When a drone's spray bar catches a branch or the ground, it should give way and swing back, rather than break. This part is the yielding link in its hanger. From above comes a nylon spigot, 14 mm in diameter and 10.5 mm long, below a 21 mm shoulder. From below comes a 14 mm aluminium tube, which can be cut to any length. The bar's axis hangs 107 mm below the shoulder. A knock of about 5 N at the bar should already bend the link clearly, in any direction. Neither end may pull off; 2.9 x 19 mm tapping screws are to hand. No liquid passes through it, but spray and sun reach it from outside. We need 12,000 a year.

It must bend far, any way, and return, in sun and pesticide. That points to silicone, pressed in a shut mould with a core from each end.

I make it a round sleeve, 21 mm outside like the shoulder and 48 mm long. Each end has a socket 10.5 mm deep, bored 13.6 mm so that it grips the 14 mm spigot and tube. A 3 mm cross hole through each socket takes a tapping screw, which stops it from pulling off.

That leaves 27 mm free to bend, with a 9 mm bore. With a modulus of about 3 MPa, 5 N at the bar, 83 mm below the sleeve's middle, bends it by 5 x 83 x 27 / (3 x 9,225) = 0.4 rad, or 23 degrees. The real stiffness depends on the grade and has to be tried.

CAD program (CadQuery, mm):

```python
"""Rod root. A silicone sleeve that lets the bar give way when it is knocked."""

import cadquery as cq

ROOT_D = 21
ROOT_BORE = 13.6
ROOT_L = 48
ROOT_GRIP = 10.5


root = (
    cq.Workplane("XY")
    .circle(ROOT_D / 2)
    .extrude(-ROOT_L)
    .faces("<Z")
    .edges()
    .chamfer(1.5)
)

# For each end of the rod root, its socket and half of the bore.
for end in (">Z", "<Z"):
    root = (
        root.faces(end)
        .workplane(origin=(0, 0, 0))
        .cboreHole(ROOT_D - 12, ROOT_BORE, ROOT_GRIP, depth=ROOT_L / 2)
    )

pins = (
    cq.Workplane("YZ")
    .pushPoints([(0, z) for z in (-ROOT_GRIP / 2, ROOT_GRIP / 2 - ROOT_L)])
    .circle(3 / 2)
    .extrude(ROOT_D, both=True)
)

result = root.cut(pins)
```
